The leads of a steered motor twist as it turns and must be held before they reach their controller. A split cleat grips them; design the bracket that holds the cleat.

- The bracket mounts on a flat, upright aluminium plate, which is the datum. M5 threads are 132 mm apart, 890 mm above the floor.
- The cleat's flat back stands 101 mm ahead of that plate, and its leads run 113 mm ahead.
- The cleat is 24 mm deep. Two M5 × 30 screws enter from the front, 132 mm apart, 930 mm above the floor.
- The controller below reaches up to 878 mm and must come out, once unplugged, with the leads still clamped.
- A hand pulling down on the leads with 100 N must not bend it.
- One per truck, 150 a year.

The cleat sits both ahead of the mounting plate and above its screws, so a strip folded to a Z joins the two in one piece. I cut it from 3 mm S235, 150 mm wide, which leaves 9 mm beyond the screws at each end.

The foot begins at 881 mm, 3 mm above the controller. A level shelf carries forward over it, and an upstand to 940 mm takes the cleat. The controller can then be unscrewed with the leads still clamped.

A pull of 100 N at 113 mm gives 11.3 N m. On 150 × 3² / 6 = 225 mm³ that is 50 MPa at the rear bend, so it springs back.

The upstand is tapped M5. Three millimetres is a short thread, but it only clamps a plastic cleat, and it saves holding nuts behind. The foot has plain 5.5 mm holes.

CAD program (CadQuery, mm):

```python
"""Lead bracket, drawn in its place on the truck.

x points ahead and the mounting plate's face is at x = 384; z is the height above the floor; the bracket's middle is at y = -75.
"""

import cadquery as cq

BULK_X = 368
BULK_T = 6
BAY_X = BULK_X + BULK_T
SINK_T = 10
CLEAT_AT, CLEAT_D, CLEAT_T, CLEAT_FOOT = (497, -75, 930), 24, 3, 890  # holds the motor's leads above their controller
CLEAT_SCREWS = (-66, 66)


def across(x):
    """Sketch in y and z; grows toward +x."""
    return cq.Workplane("YZ", origin=(x, 0, 0))


def discs(plane, d, points, depth):
    return plane.pushPoints(points).circle(d / 2).extrude(depth)


x, y, z = CLEAT_AT
back, front = BAY_X + SINK_T, x - CLEAT_D / 2
t, half = CLEAT_T, CLEAT_SCREWS[1] + 9
knee, reach = z - 25, front - back - 4 * t

# the bent sheet's section, with inner radius t and outer radius 2 * t at both bends
bracket = (
    cq.Workplane("XZ", origin=(0, y + half, 0))
    .moveTo(back, CLEAT_FOOT - 9)
    .lineTo(back, knee)
    .tangentArcPoint((2 * t, 2 * t))
    .hLine(reach)
    .tangentArcPoint((t, t))
    .vLine(26)
    .hLine(t)
    .vLine(-26)
    .tangentArcPoint((-2 * t, -2 * t))
    .hLine(-reach)
    .tangentArcPoint((-t, -t))
    .lineTo(back + t, CLEAT_FOOT - 9)
    .close()
    .extrude(2 * half)
)

bracket = bracket.cut(discs(across(back), 5.5, [(y + dy, CLEAT_FOOT) for dy in CLEAT_SCREWS], t))
bracket = bracket.cut(discs(across(front), 5, [(y + dy, z) for dy in CLEAT_SCREWS], -t))

result = bracket
```
